- Leads welding wire, 4.0 to 6.4 mm, from a wire straightener into the feed head below, and holds the straightener upright on that head.
- Datum: the mouth of the head's socket, facing up. The socket is 20.7 mm across and 38 mm deep, with an 8.5 mm wire hole in its floor. Two M6 set screws enter from one side, 6 and 18 mm below the mouth.
- The straightener's aluminium base starts 4 mm above the mouth. It is 20 mm thick, with a 14 mm bore on the wire's line.
- Straightening pushes the straightener down with about 150 N, and more if the wire snags.
- The straightener must be removable from the head, but never from this piece.
- Required: 240 a year.

Wire rubs through this piece all day and set screws bite into it, so I choose C45 steel, turned from bar.

The lower part is 20.6 mm across, a sliding fit in the 20.7 mm socket. It reaches 26 mm down, 8 mm past the lower set screw, so both screws press on full metal. Slackening them frees the straightener, and also lets it be turned to face the coil.

The upper part is 14.05 mm across and 20 mm long, the full thickness of the base. It is knurled and pressed into the 14 mm bore, which makes the joint permanent without a screw near the wire. The step between the two diameters carries the base, so the 150 N doesn't load the press fit. The two set screws then hold it by friction.

The bore is 8.5 mm throughout, the same as the hole in the socket's floor, and is 2.1 mm wider than the thickest wire.

CAD program (FreeCAD, mm):

```python
"""Inlet guide. z points up along the wire; the socket's mouth is at z = 82."""

import FreeCAD as App
import Part
from FreeCAD import Vector

EDGE = 0.5
SOCKET_SCREWS = (64, 76)
SOCKET_D = 20.7
BASE_Z = (86, 106)

start = SOCKET_SCREWS[0] - 8
outside_d = SOCKET_D - 0.1
pressed_d = 14.05
bore_d = 8.5

guide = Part.makeCylinder(outside_d / 2, BASE_Z[0] - start, Vector(0, 0, start))
guide = guide.fuse(Part.makeCylinder(pressed_d / 2, BASE_Z[1] - start, Vector(0, 0, start)))  # the pressed end is knurled
guide = guide.cut(Part.makeCylinder(bore_d / 2, BASE_Z[1] - start, Vector(0, 0, start))).removeSplitter()

# every outer corner, so all circles but the one at the foot of the pressed end
corners = [
    e for e in guide.Edges
    if isinstance(e.Curve, Part.Circle)
    and not (abs(e.Curve.Center.z - BASE_Z[0]) < 1e-3 and abs(e.Curve.Radius - pressed_d / 2) < 1e-3)
]
guide = guide.makeChamfer(EDGE, corners)

result = guide
Part.show(result)
```
